At the tail of a spraying drone, a cross-member ties two side beams together and carries the battery's socket on top. All positions are from the socket's centre. The side beams offer level shelves, which end 53 mm behind. M5 screws come down through the cross-member and the shelves into the leg brackets, 44 mm behind at ±115 mm and 5 mm behind at ±161 mm. The socket needs four M3 threads at ±5 mm fore and aft and ±40 mm across. Its leads, up to 8 mm thick, go down at −20, 0 and +20 mm across. The battery fills the space from 17 mm ahead. A hard landing spreads the legs and bends the member with up to 30 N m. Yearly need: 3,000, for outdoor use in spray.

A flat strip would suit the screws but would be weak in bending, so I fold a lip down along the rear edge. The piece is 3 mm 5052-H32, which bends without cracking at a 4 mm inner radius. The lip is 28 mm deep and hangs 4 mm behind the ends of the side beams.

At mid-width, with a lead hole and the window taken out, the section modulus is about 600 mm³. So 30 N m gives about 50 MPa, against a yield near 190 MPa.

The front edge lies 13 mm ahead of the socket's centre, 4 mm short of the battery. Three 12 mm holes pass the leads with room for their insulation. The 3 mm sheet gives the M3 screws six turns of thread. A window of 22 by 176 mm saves about 30 g.

CAD program (FreeCAD, mm):

```python
"""Rear beam. +x is forward and +y is left. The socket's centre is at x = -219, y = 0, and the beam rests on the shelves at z = 0."""

import FreeCAD as App
import Part
from FreeCAD import Vector
from math import sin, tan


def both(points):
    """The points and their mirror images across the centre line, in order round the outline."""
    return [*points, *[(p[0], -p[1], *p[2:]) for p in reversed(points)]]


def corners(x, y, cx=0, cy=0):
    return [(cx + x, cy + y), (cx - x, cy + y), (cx - x, cy - y), (cx + x, cy - y)]


BEAM_T = 3
BEAM_BEND = 4
BEAM_END = -272
SHELF_PLAN = [(-98, 134), (-212, 168), (-236, 168), (BEAM_END, 140)]
REAR_BEAM_FRONT, REAR_BEAM_LIP = -206, 28
REAR_BRACKET_SCREWS = [(-263, -115), (-224, -161)]  # those of the right side
BATTERY_X = -146
PLUG_X = -73
SOCKET_SCREWS = corners(5, 40)


def outline(points, radius=0):
    """A face through the points; a third number in a point is that corner's radius."""
    count, bends, edges = len(points), [], []
    for k, p in enumerate(points):
        here = Vector(p[0], p[1], 0)
        r = p[2] if len(p) > 2 else radius
        if not r:
            bends.append([here])
            continue
        before, after = points[k - 1], points[(k + 1) % count]
        a = (Vector(before[0], before[1], 0) - here).normalize()
        b = (Vector(after[0], after[1], 0) - here).normalize()
        half_angle = a.getAngle(b) / 2
        middle = here + (a + b).normalize() * (r / sin(half_angle) - r)
        bends.append([here + a * (r / tan(half_angle)), middle, here + b * (r / tan(half_angle))])
    for k, bend in enumerate(bends):
        edges.append(Part.LineSegment(bends[k - 1][-1], bend[0]).toShape())
        if len(bend) == 3:
            edges.append(Part.Arc(*bend).toShape())
    return Part.Face(Part.Wire(edges))


def slab(points, start, end, radius=0):
    """An extrusion of the outline from start to end."""
    return outline(points, radius).translated(Vector(0, 0, start)).extrude(Vector(0, 0, end - start))


def pegs(spots, d, start, end):
    """Round holes, d across."""
    return [Part.makeCylinder(d / 2, end - start, Vector(x, y, start)) for x, y in spots]


def angle_section(corner, a, b, t=BEAM_T, radius=BEAM_BEND):
    """A right-angle bend in sheet: its outer corner and the signed lengths of its two legs."""
    (u, v), du, dv = corner, t * (1 if a > 0 else -1), t * (1 if b > 0 else -1)
    return [(u, v, radius + t), (u + a, v, 0), (u + a, v + dv, 0), (u + du, v + dv, radius), (u + du, v + b, 0), (u, v + b, 0)]


BEND_OUT = BEAM_BEND + BEAM_T
REAR_BEAM_PLAN = both([(REAR_BEAM_FRONT, SHELF_PLAN[1][1], 4), (*SHELF_PLAN[2], 4), (BEAM_END, SHELF_PLAN[3][1], 0)])
SOCKET_X = BATTERY_X + PLUG_X
REAR_BEAM_HOLES = [(both(REAR_BRACKET_SCREWS), 5.5), ([(SOCKET_X, y) for y in (-20, 0, 20)], 12)]
REAR_BEAM_TAPS = [(SOCKET_X + x, y) for x, y in SOCKET_SCREWS]
REAR_BEAM_WINDOW = corners(11, 88, -249)

half = SHELF_PLAN[3][1]
beam = slab(REAR_BEAM_PLAN, 0, BEAM_T)
lip = slab(angle_section((BEAM_END - BEND_OUT, BEAM_T), 9, -REAR_BEAM_LIP), -half, half)
beam = beam.fuse(lip.rotated(Vector(0, 0, 0), Vector(1, 0, 0), 90)).removeSplitter()

cuts = [slab(REAR_BEAM_WINDOW, 0, BEAM_T, radius=8)]
for spots, d in REAR_BEAM_HOLES:
    cuts += pegs(spots, d, 0, BEAM_T)
cuts += pegs(REAR_BEAM_TAPS, 3, 0, BEAM_T)

result = beam.cut(cuts).removeSplitter()
Part.show(result)
```
